- In an uncoupled hose socket, this part keeps eight locking balls out of the way; an entering plug pushes it aside. Heights run from the mouth.
- Balls: 4 mm, at height 6, centres to be held 11.33 mm from the axis.
- Cage: 18.7 mm bore to 6.95, a 45 degree cone, then 20.2 mm. The part enters from the rear and stops on the cone.
- Plug: 14.3 mm nose, then a ramp at 36 degrees to the axis up to an 18.6 mm collar that starts 21 mm behind the tip. The tip locks at 30.7 and may reach 31.1. The balls must pass between keeper and collar without dropping.
- The nose may arrive askew and should be centred here.
- Valve body: stop face at 18.4; a 15.8 mm tube projects from it to 14.3.
- Spring: round that tube, up to 18.5 mm outside when pressed, 23.5 mm free, 0.59 N/mm, solid at 3.6 mm. At least 7 N is needed to return under the balls.
- Greased; 50,000 a year.

Balls roll from this part onto the plug's collar, so the two must be level. The track is 18.65 mm against the collar's 18.6, and a 36 degree funnel runs out almost to the rim, so the plug's ramp nests in it with no gap for a ball.

The rim rests at height 4.5, 1.5 mm ahead of the balls' centres. A 45 degree shoulder on the outside meets the cage's cone and sets that place.

The funnel ends in a 14.5 mm bore that centres the nose. Behind it a 20.1 mm skirt guides the keeper, with an 18.7 mm recess for the swollen spring and a 0.7 mm wall.

At 8.1 mm long, the keeper meets the valve body after 5.8 mm, just as the plug reaches its deepest point. The spring is then 4.8 mm long, clear of solid. It gives 7.7 N at rest and 8.6 N as the rim passes under the balls' centres.

Stainless 304 tube, turned in two chuckings.

The model, in CadQuery:

```python
"""Ball keeper. Z runs rearward from its rim, which rests at height 4.5; KEEPER_Z and KEEPER_STOP are heights from the mouth."""

from math import radians, tan
import cadquery as cq

EDGE = 0.2
PLAY = 0.1  # on the diameter of what slides
MOUTH_D = 18.7
RAMP = 36
BREAK = 0.1
KEEPER_STOP = 6.95
CAGE_BORE_D = 20.2
KEEPER_D = MOUTH_D - PLAY / 2
KEEPER_L = 8.1
KEEPER_Z = 4.5
SKIRT_D, KEEPER_BORE_D, FUNNEL_D, KEEPER_WEB, RECESS_D = CAGE_BORE_D - PLAY, 14.5, 18.35, 3.3, 18.7


def revolved(profile):
    """Revolves (diameter, z) corners, listed from front to rear, about the axis."""
    points = [(0, profile[0][1]), *[(d / 2, z) for d, z in profile], (0, profile[-1][1])]
    return cq.Workplane("XZ").polyline(points).close().revolve(360, (0, 0, 0), (0, 1, 0))


def cone_l(d1, d2, angle=45):
    """Length of a cone between two diameters, at an angle to the axis."""
    return abs(d1 - d2) / 2 / tan(radians(angle))


TRACK_L = KEEPER_STOP - KEEPER_Z - cone_l(MOUTH_D, KEEPER_D)
KEEPER_OUTSIDE = [(KEEPER_D, 0), (KEEPER_D, TRACK_L), (SKIRT_D, TRACK_L + cone_l(SKIRT_D, KEEPER_D)),
                  (SKIRT_D, KEEPER_L - EDGE), (SKIRT_D - 2 * EDGE, KEEPER_L)]
KEEPER_BORE = [(FUNNEL_D, 0), (KEEPER_BORE_D, cone_l(FUNNEL_D, KEEPER_BORE_D, RAMP)),
               (KEEPER_BORE_D, KEEPER_WEB), (RECESS_D, KEEPER_WEB), (RECESS_D, KEEPER_L)]

result = (
    revolved(KEEPER_OUTSIDE)
    .faces("<Z").edges().fillet(BREAK)
    .cut(revolved(KEEPER_BORE))
)
```
